- Pivot for either end of a small hydraulic cylinder that swings a saw bar.
- One stands up from a 7.9 mm floor plate; the other hangs from a 12 mm crank plate. The facing surfaces are 67.1 mm apart.
- Datum: the surface that the post stands on. Each plate has a 16.3 mm hole for it, and nothing may come out on the far side.
- The cylinder's eye is centred at 33.5 mm. It is 23.6 mm high, with a bronze bush of 16 mm bore.
- The eye must lift off without tools beyond a screwdriver.
- Greatest pull: 2.6 kN, sideways.
- Chain oil and chips around it. Two a head, 160 a year.

Both ends of the cylinder have the same eye at the same height from their plates, but a solid post suits only the standing end. The hanging end has a sleeve with a loose pin, which are pieces of their own. Each head takes one post, one sleeve and one pin, 80 of each a year. Post and sleeve are turned from 25.4 mm S355 bar, which welds to either plate, and the pin from 20 mm bar of the same steel.

A 16 mm spigot, 7 mm long, locates the post in the floor plate's hole and ends short of the far side. The 25.4 mm collar is 21 mm high and holds the eye at mid-height, with about 0.7 mm free below it.

Above the collar the pin is 15.9 mm. The eye pulls 12.5 mm above the collar, so the bending there is 2,600 × 12.5 / 395 mm³ = 82 MPa. At the plate the collar sees 2,600 × 33.5 / 1,609 = 54 MPa. S355 carries both without hardening.

A groove of 12 mm diameter takes a snap-on E-clip just above the eye. The post ends at 50.7 mm. The hanging end reaches as far from its own plate, so it stays 16 mm clear of the floor plate as the crank swings.

Under a solid hanging post that gap would be 7.2 mm too small for the 23.6 mm eye to drop off, and the two facing posts would trap the cylinder: with the clips off, it still couldn't come out until the crank plate was unscrewed, which takes more than a screwdriver. So the hanging end is a sleeve, 25.4 mm outside, 16 mm bore and 21 mm long, welded under the crank plate, with a loose 15.9 mm pin put in from above and the same clip below the eye. A 16 mm peg through the plate's hole centres the sleeve for welding, and its bore is reamed afterwards.

With the cylinder's pressure let off and the clip taken off, the pin pushes up 30 mm and is out of the eye. That eye then swings out from under the sleeve, and the other lifts off its post, which the crank plate never reaches over. The lid is 73 mm above the crank plate, so the 60.7 mm pin can also come right out.

The pin can ride up 1.8 mm before the clip stops it, so its 20 × 4 mm head lies 2 mm deep in the plate and never stands out. The crank plate's designer is asked for the sleeve, the pin and a counterbore of 21 mm, 6 mm deep, in the top of the hole. The pin's groove has the post's size and begins 56.2 mm from the top of the head.

At the plate the sleeve sees 2,600 × 33.5 / 1,355 = 64 MPa. The loose pin bends most a little inside the sleeve, less than 4 mm from its end, so it sees at most 2,600 × 16.5 / 395 = 109 MPa. S355 carries these too.

The model below is the standing post alone.

The part in CadQuery (millimetres):

```python
"""Feed post, for the standing end."""

import cadquery as cq

T8 = 7.94
PIN_PLAY = 0.1
POST_PIN = 16
POST_SHOULDER = 21
FLOOR_Z = 140
FLOOR_TOP = FLOOR_Z + T8
SWING_Z = 215


def turned(*profile):
    """Revolves a profile of (diameter, height) about the Z axis."""
    return (
        cq.Workplane("XZ")
        .polyline([(d / 2, z) for d, z in profile])
        .close()
        .revolve(360, (0, 0, 0), (0, 1, 0))
    )


CLIP_Z = SWING_Z - FLOOR_TOP - POST_SHOULDER + 0.1

d, top = POST_PIN - PIN_PLAY, CLIP_Z + 4.5

result = turned((0, -7), (POST_PIN - 1, -7), (POST_PIN, -6.5), (POST_PIN, 0), (25.4, 0), (25.4, POST_SHOULDER), (d, POST_SHOULDER), (d, CLIP_Z), (12, CLIP_Z), (12, CLIP_Z + 1.5), (d, CLIP_Z + 1.5),
                (d, top - 1), (d - 2, top), (0, top))  # groove for DIN 6799 12
```
